- The front of a drive tray: it carries lever and release button, ties the steel sides together and lets air through.
- Datum: tray's middle (x), front plane of the steel sides (forward), bay floor (up).
- Bay: 108 wide, 27 high. A 0.08 sprung shield wraps back, top and underside, its five fingers on top at 18.5 pitch.
- Lever: x -53.3 to 32.8, 20.7 high; pivot at x -48, 7 forward; opens 40 degrees, then stops here. Its upper claw, 1.2 thick and 22.8 to 24.0 up, swings back through this part beside the pivot as it opens. Its 2.5 pin has a 4.0 journal on top, loaded with 310 N.
- Button: x 33.5 to 48.3, 20.7 high, slides 2 right against a 3 mm coil spring.
- Screws 2.2 × 6.5 from behind: x -40.3 at 8.5 and 18.7 up, x 27.5 at 8.5 up.
- Two lenses, 2.6 high, at the right end, 9.35 and 17.95 up.
- V-0 plastic; two mould slides at most; 200,000 a year.

Lever, button and lenses all need seats in one front, which asks for a moulding: PC-ABS V0, parted at its back, with two slides for top, underside and pin holes.

It is 107.8 wide and 25.5 high, which leaves the shield's fingers room under the bay's roof. Top and bottom plates are 2.2 thick, with 21.1 between them for the lever, open at the left where it swings. The pin's journal bears on the top plate with 310 / (4 × 2.1) = 37 MPa, which PC-ABS bears.

The back wall is 1.7 thick and opened into air windows, with bars of 1.6 between. It is thicker beside the hinge, where the lever's spring rests. A slanted edge in it stops the open lever. Three bosses, 5 across and 7.5 deep, take the screws.

The button enters from behind and runs in slots in both plates. Pockets 0.3 deep take the fingers' tips, and four barbs underneath hold the shield. Draft is 0.6 degrees.

The part in FreeCAD (millimetres):

```python
"""Bezel."""

import FreeCAD as App
import Part
from FreeCAD import Vector
from math import cos, radians, sin, tan

HALF = 101.6 / 2
DRAFT = 0.6
SLOPE = tan(radians(DRAFT))
LINER_T = 0.6
RAIL_X = HALF + LINER_T
SHIELD_T = 0.08
SHIELD_X = 51.3
BEZEL_X, BEZEL_Y, BEZEL_Z, PLATE, CHEEK_X = 53.9, (-12.3, -SHIELD_T), (0.9, 26.4), 2.2, 50.3
MID, ROOM_H = sum(BEZEL_Z) / 2, BEZEL_Z[1] - BEZEL_Z[0] - 2 * PLATE
BACK_WALL, AIR_X, AIR_BAR = -1.8, (-37.6, -15, 7.4, 24.7), 1.6  # the back wall and the bars between its air windows, in line with the bars between the vents in the lever's face
PAD_X, PAD_Y = (-44.5, -38.2), -3  # the back wall is thicker beside the lever's stop
BOSSES, BOSS_D, BOSS_L, PILOT = {-1: (-40.3, 8.5), 1: (27.5, 8.5), 0: (-40.3, 18.7)}, 5, 7.5, 1.75  # for the left and right steel sides, and for the sheet-metal bracket that spans the tray
FINGER_PITCH = 18.5
FINGER_Y = (-9.5, -5.3, -1.1)
FINGER_W = 4.4
FINGER_POCKET = 0.3
FINGER_X = [FINGER_PITCH * i for i in range(-2, 3)]
BARB_X, BARB_Y, BARB_W, BARB_L = [x + FINGER_PITCH / 2 for x in FINGER_X[:-1]], -7, 4, 2.5  # between the fingers of the tray below
LENS_Z, LENS_H, LENS_NOTCH = (MID + 4.3, MID - 4.3), 2.6, 2.8
PIPE_T = 1.15
CLAW_T = 1.2
VENT = 4.3
PIVOT, OPEN, HINGE_D, HINGE_HEAD = (-48, -7), 40, 2.5, (4, PLATE - 0.1)  # the pin's head is pressed into the top plate
HINGE_HOLES = (HINGE_D + 0.05, HINGE_HEAD[0] - 0.05)
SPUR_X = -2.3
SPUR_H = 15
BUTTON_X = (33.5, 48.3)
TRAVEL = 2
GUIDE_X, GUIDE_Y, GUIDE_H = (33.7, 48), -9, 0.9
COIL_D = 3
COIL_L = 10
COIL_Y = -2
COIL_X = CHEEK_X + 0.8 - COIL_L


def turned(x, y, angle):
    a = radians(angle)
    return x * cos(a) - y * sin(a), x * sin(a) + y * cos(a)


def about(middle, size):
    return middle - size / 2, middle + size / 2


def block(x0, x1, y0, y1, z0, z1):
    """A box between its limits."""
    return Part.makeBox(x1 - x0, y1 - y0, z1 - z0, Vector(x0, y0, z0))


def prism(points, way):
    """A closed outline, extruded along a vector."""
    return Part.Face(Part.makePolygon(points + points[:1])).extrude(way)


def rect(x0, x1, z0, z1, y, r):
    """A rectangle between its limits, with round corners."""
    k = r * (1 - sin(radians(45)))

    def p(x, z):
        return Vector(x, y, z)

    outline = [
        Part.LineSegment(p(x0 + r, z0), p(x1 - r, z0)),
        Part.Arc(p(x1 - r, z0), p(x1 - k, z0 + k), p(x1, z0 + r)),
        Part.LineSegment(p(x1, z0 + r), p(x1, z1 - r)),
        Part.Arc(p(x1, z1 - r), p(x1 - k, z1 - k), p(x1 - r, z1)),
        Part.LineSegment(p(x1 - r, z1), p(x0 + r, z1)),
        Part.Arc(p(x0 + r, z1), p(x0 + k, z1 - k), p(x0, z1 - r)),
        Part.LineSegment(p(x0, z1 - r), p(x0, z0 + r)),
        Part.Arc(p(x0, z0 + r), p(x0 + k, z0 + k), p(x0 + r, z0)),
    ]
    return Part.Wire([part.toShape() for part in outline])


def drafted(x0, x1, z0, z1, start, end):
    """A block with the given limits at y = start, which narrows by the draft on its way to y = end."""
    inset = abs(end - start) * SLOPE
    a, b = (0, inset) if start < end else (inset, 0)
    return Part.makeWedge(
        x0 + a, min(start, end), z0 + a, z0 + b, x0 + b,
        x1 - a, max(start, end), z1 - a, z1 - b, x1 - b,
    )


def boss_cone(boss, r0, r1):
    """A cone from the back of the bezel toward the front."""
    x, z = boss
    return Part.makeCone(r0, r1, BOSS_L, Vector(x, BEZEL_Y[1], z), Vector(0, -1, 0))


def bezel_rear_hollows():
    """What is cored from behind."""
    y0, y1 = BEZEL_Y
    # the window whose slanted edge stops the open lever
    corners = [(-4.5, 4), turned(SPUR_X, 3, -OPEN), turned(SPUR_X, 8, -OPEN), (-4.5, 8)]
    h = SPUR_H / 2 + 0.3
    hollows = [prism([Vector(PIVOT[0] + x, PIVOT[1] + y, MID - h) for x, y in corners], Vector(0, 0, 2 * h))]
    # the button's way in
    hollows.append(block(BUTTON_X[0], CHEEK_X, BACK_WALL, y1, *about(MID, ROOM_H)))
    hollows.append(drafted(GUIDE_X[0] - 0.2, GUIDE_X[1] + TRAVEL + 0.2, *about(MID, ROOM_H + 2 * GUIDE_H), y1, GUIDE_Y - 0.1))  # its guides
    hollows.append(drafted(CHEEK_X - 2, COIL_X + COIL_L, *about(MID, COIL_D + 0.3), y1, COIL_Y - COIL_D / 2 - 0.1))  # its spring's seat
    for z in LENS_Z:
        hollows.append(drafted(CHEEK_X - 1, RAIL_X + PIPE_T + 0.16, *about(z, LENS_H + 0.4), y1, y0 + LENS_NOTCH))
    for boss in BOSSES.values():  # the screws' pilots
        hollows.append(boss_cone(boss, (PILOT + BOSS_L * SLOPE) / 2, (PILOT - BOSS_L * SLOPE) / 2))
    return hollows


(y0, y1), (z0, z1), (lo, hi) = BEZEL_Y, BEZEL_Z, about(MID, ROOM_H)
front_x = BEZEL_X - (y1 - y0) * SLOPE
bezel = prism(
    [Vector(-BEZEL_X, y1, z0), Vector(-front_x, y0, z0), Vector(front_x, y0, z0), Vector(BEZEL_X, y1, z0)],
    Vector(0, 0, z1 - z0),
)
front_corners = [e for e in bezel.Edges if e.CenterOfMass.y < y0 + 0.01 and abs(e.CenterOfMass.z - MID) < 0.01]
bezel = bezel.makeFillet(3, front_corners)
rims = [e for e in bezel.Edges if e.CenterOfMass.y < y1 - 0.01 and abs(e.CenterOfMass.z - MID) > (z1 - z0) / 2 - 0.01]
bezel = bezel.makeFillet(0.7, rims)

# The room for lever and button is open at the left; the right cheek stands back, and has two grooves and a notch for each lens
flare = (BACK_WALL - y0 + 1) * SLOPE
room = Part.makeLoft(
    [
        rect(-2 * BEZEL_X, CHEEK_X + flare, lo - flare, hi + flare, y0 - 1, 0.6),
        rect(-2 * BEZEL_X + flare, CHEEK_X, lo, hi, BACK_WALL, 0.6 - flare),
    ],
    True,
    True,
)
bezel = bezel.cut(room)
bezel = bezel.cut(drafted(CHEEK_X - 1, 2 * BEZEL_X, lo + 0.3, hi - 0.3, y0 - 1, y0 + 1))
for z in about(MID, ROOM_H - 3.4):
    bezel = bezel.cut(drafted(BEZEL_X - 0.7, 2 * BEZEL_X, *about(z, 1.2), y0 - 1, y1 + 1))
for z in LENS_Z:
    bezel = bezel.cut(drafted(CHEEK_X - 1, 2 * BEZEL_X, *about(z, LENS_H + 0.4), y0 - 1, y0 + LENS_NOTCH))

# The back wall has windows for the air and the upper claw, and three screw bosses
windows = [rect(a + AIR_BAR / 2, b - AIR_BAR / 2, lo + 1.6, hi - 1.6, y1, 1) for a, b in zip(AIR_X, AIR_X[1:])]
windows.append(rect(AIR_X[-2] + AIR_BAR / 2, BOSSES[1][0] + BOSS_D / 2, MID - VENT / 2 - 0.2, hi - 1.6, y1, 1))
for window in windows:
    bezel = bezel.cut(Part.Face(window).extrude(Vector(0, BACK_WALL - y1, 0)))
bezel = bezel.cut(block(-2 * BEZEL_X, PIVOT[0] + 1.5, BACK_WALL, y1, hi - CLAW_T - 0.6, hi))
pad_z = MID - ROOM_H / 2 - 0.5
pad = prism(
    [
        Vector(PAD_X[0] - 1.2, BACK_WALL, pad_z),
        Vector(PAD_X[0], PAD_Y, pad_z),
        Vector(PAD_X[1], PAD_Y, pad_z),
        Vector(PAD_X[1] + 1.2, BACK_WALL, pad_z),
    ],
    Vector(0, 0, ROOM_H + 1),
)
bezel = bezel.fuse(pad)
for boss in BOSSES.values():
    bezel = bezel.fuse(boss_cone(boss, BOSS_D / 2, BOSS_D / 2 - 2 * BOSS_L * SLOPE))
for hollow in bezel_rear_hollows():
    bezel = bezel.cut(hollow)

# For the shield: pockets under its fingers, room for its bends, and barbs underneath
for x in FINGER_X:
    bezel = bezel.cut(block(*about(x, FINGER_W + 0.6), FINGER_Y[2] - 2, 0, z1 - FINGER_POCKET, z1))
for z, way in ((z0, 1), (z1, -1)):
    x = -SHIELD_X - 0.1
    bend = prism([Vector(x, y1, z), Vector(x, y1, z + way * 0.5), Vector(x, y1 - 0.5, z)], Vector(-2 * x, 0, 0))
    bezel = bezel.cut(bend)
for x in BARB_X:
    side = x - BARB_W / 2
    barb = prism(
        [
            Vector(side, BARB_Y, z0),
            Vector(side, BARB_Y, z0 - 0.5),
            Vector(side, BARB_Y + 0.5, z0 - 0.5),
            Vector(side, BARB_Y + BARB_L, z0),
        ],
        Vector(BARB_W, 0, 0),
    )
    bezel = bezel.fuse(barb)
bezel = bezel.cut(Part.makeCylinder(HINGE_HOLES[0] / 2, z1 - z0 + 2, Vector(*PIVOT, z0 - 1)))
bezel = bezel.cut(Part.makeCylinder(HINGE_HOLES[1] / 2, 2 * PLATE + 1, Vector(*PIVOT, z1 - 2 * PLATE)))

result = bezel.removeSplitter()
Part.show(result)
```
